- Main deck of a quadcopter: it clamps four arms from above and carries the electronics.
- Datum: aircraft centre, x across, y toward the tail.
- Arm roots lie below. M3 screws at (±10, ±36.5) pass up into 6 mm standoffs; those at (±20, ±34) need a thread here.
- More standoffs, with M3 screws from below: (±16, −87) and (±10, 102).
- Circuit boards: M3 screws stand up at (±15.25, ±15.25) and need a thread here.
- Video transmitter: M2 screws from below at (±10, 64) and (±10, 84).
- Camera mount: tabs 5 × 2 mm, long side along y, at (±10.5, −87).
- A cable tie, 2.5 × 1 mm, passes down either side of a 12.5 mm capacitor at y = 46.
- Loads: 45 N up at a motor, 170 mm beyond the clamp; 1 kN from each M3 screw.
- Dry outdoor use; mass counts.
- 50,000 a year.

One flat piece can take every interface, so this is 3 mm sheet, stamped. Routing would take minutes a plate at this volume. I choose 6061-T6 because it is soft enough for steel broaching nuts, which give the eight threads. Each nut's flange bears on 10.2 mm², so 1 kN makes 98 MPa against a yield of 240.

The nut holes are 4.2 across, with their centres 4.9 or more from any edge; the nut needs 4.4. The other M3 holes and the tie holes are plain 3.2, with square edges to keep the bearing area. A punch should be no narrower than 0.8 × 3 = 2.4, so the M2 holes and tab slots have that width.

The outline is 206 long. It spreads to 52 over the arms and narrows to 29 at the tail. Three oval windows, on the centre line between the screw groups, take out 12 g.

CAD program (build123d, mm):

```python
"""Middle plate."""

from build123d import *

PLATE_T = 3  # middle plate, bottom plate and braces
M3_CLEAR = 3.2
PUNCH_W = 2.4  # the plates' narrowest punch: M2 holes to ISO 273 medium, and the slots for the camera mount's tabs
NUT_HOLE = 4.2
NOSE_POST, MID_POST, TAIL_POST = (16, -87), (10, 36.5), (10, 102)
CLAMP_SCREW = (20, 34)  # second screw through each arm root
EARS = [(20.2, 23, 10), (26.5, 32, 4), (22.5, 43, 4)]  # where the plates clamp an arm
MIDDLE_NOSE = [(21, -98, 4), (21, -80, 6), (16, -72, 10), (16, -50, 8)]
MIDDLE_TAIL = [(14.5, 50, 8), (14.5, 108, 5)]
MIDDLE_WINDOWS = [(-63, 36, 18), (0, 40, 20), (74, 24, 10)]  # y, length, width
ROTORS = {"front left": (1, -1, 89, 1),
          "front right": (-1, -1, 87, -1),  # clockwise like its diagonal partner, which flight needs
          "rear right": (-1, 1, 30, 1),
          "rear left": (1, 1, 30, -1)}
TAB_X = 10.5
TAB_L = 5
TAB_PLAY = 0.3
STACK = 30.5  # standard M3 pattern of the boards
CAPACITOR_D = 12.5
VTX_Y = 74
VTX_HOLES = 20
TIE_T = 1
RELIEF_Y = 46
UP = (Align.CENTER, Align.CENTER, Align.MIN)


def pair(x, y):
    return [(x, y), (-x, y)]


def four(x, y):
    return [(sx * x, sy * y) for sx, sy, *_ in ROTORS.values()]


def flip_x(corners):
    return [(-x, y, r) for x, y, r in reversed(corners)]


def flip_y(corners):
    return [(x, -y, r) for x, y, r in reversed(corners)]


def rounded(corners):
    """A polygon through (x, y, corner radius)."""
    with BuildSketch() as shape:
        Polygon(*[c[:2] for c in corners], align=None)
        for x, y, r in corners:
            if r:
                fillet(shape.vertices().sort_by_distance((x, y, 0))[0], r)
    return shape.sketch


OUTER_POSTS = pair(*NOSE_POST) + pair(*TAIL_POST)
POSTS = four(*MID_POST) + OUTER_POSTS
STACK_HOLES = four(STACK / 2, STACK / 2)
VTX_SCREWS = [(x, y + VTX_Y) for x, y in four(VTX_HOLES / 2, VTX_HOLES / 2)]


def drill(d, top, points):
    """Through holes with square edges: screw heads bear on the underside, nuts and standoffs on top."""
    with BuildPart() as holes:
        with Locations(*points):
            Cylinder(d / 2, top, align=UP)
    return holes.part


def openings(ovals):
    """Ovals on the centre line, and the two slots for the camera mount's tabs."""
    with BuildSketch() as cut:
        for y, length, width in ovals:
            with Locations((0, y)):
                SlotOverall(length, width, rotation=90)
        with Locations(*pair(TAB_X, NOSE_POST[1])):
            SlotOverall(TAB_L + TAB_PLAY, PUNCH_W, rotation=90)
    return cut.sketch


side = MIDDLE_NOSE + flip_y(EARS) + EARS + MIDDLE_TAIL
with BuildPart() as plate:
    extrude(rounded(side + flip_x(side)), PLATE_T)
    extrude(openings(MIDDLE_WINDOWS), PLATE_T, mode=Mode.SUBTRACT)
    add(drill(M3_CLEAR, PLATE_T, POSTS + pair((CAPACITOR_D + TIE_T) / 2, RELIEF_Y)), mode=Mode.SUBTRACT)
    add(drill(NUT_HOLE, PLATE_T, STACK_HOLES + four(*CLAMP_SCREW)), mode=Mode.SUBTRACT)
    add(drill(PUNCH_W, PLATE_T, VTX_SCREWS), mode=Mode.SUBTRACT)

result = plate.part
```
